A removable cover closes the top of a bench imaging cabinet over its camera and 230 V supply; it must not feed a flame, has to slide 18 mm forward and lift off with less than 40 N, and keeps splashes from running down the rear panel, which holds a fan and the mains inlet. With x from the centre and y back from the doorway's face, it lies on a housing 380 mm wide from y = -30 to 380 with 15 mm corners, is guided by two M4 shoulder studs at x = ±180, y = 22, and is locked by an angle beneath it with two M4 screws at x = ±120, y = 369. The rear panel's outer face is at y = 381.2; 300 cabinets are made a year, and tools for the whole cabinet may cost €5,000.

A mould for a cover this large would use up the tooling money, so the lid is cut on a router from 10 mm ABS plate. The V0 grade puts itself out, which matters above a mains supply. It weighs about 38 x 41.7 x 1 cm x 1.17 g/cm³ = 1.9 kg, or 18 N to lift.

The thickness comes from the threads. Four holes from below, 5 mm wide and 7.5 deep, take M4 inserts 6 mm long and leave 2.5 mm above them, so the top stays whole and no liquid gets in there.

The outline follows the housing at the front and sides. At the rear it runs on to y = 387, 5.8 mm past the panel. A groove under this eave, 2.5 mm wide and 1.5 deep, makes water drip off before it creeps back to the panel. It is 345 mm long. The upper edge has a 5 mm chamfer.

The model, in CadQuery:

```python
"""Lid."""

import cadquery as cq

X, FRONT, BACK, CORNER = 190, -30, 380, 15
MIDDLE = (FRONT + BACK) / 2
LID_T = 10
LID_CHAMFER = 5
FLANGE_Y = (12, 353)
INSERT_D, INSERT_DEPTH = 5, 7.5
EAVE, DRIP_L, DRIP_W, DRIP_DEPTH, DRIP_Y = 7, 345, 2.5, 1.5, BACK + 4  # the lid overhangs the rear panel, with a drip groove
LID_STUDS = [(s * (X - 10), FLANGE_Y[0] + 10) for s in (-1, 1)]
LID_SCREWS = [(s * 120, BACK - 11) for s in (-1, 1)]

inserts = (
    cq.Workplane("XY")
    .pushPoints(LID_STUDS + LID_SCREWS)
    .circle(INSERT_D / 2)
    .extrude(INSERT_DEPTH)
)
drip = cq.Workplane("XY").center(0, DRIP_Y).slot2D(DRIP_L, DRIP_W).extrude(DRIP_DEPTH)

result = (
    cq.Workplane("XY")
    .center(0, MIDDLE + EAVE / 2)
    .box(2 * X, BACK + EAVE - FRONT, LID_T, centered=(True, True, False))
    .edges("|Z")
    .fillet(CORNER)
    .faces(">Z")
    .edges()
    .chamfer(LID_CHAMFER)
    .cut(inserts)
    .cut(drip)
)
```
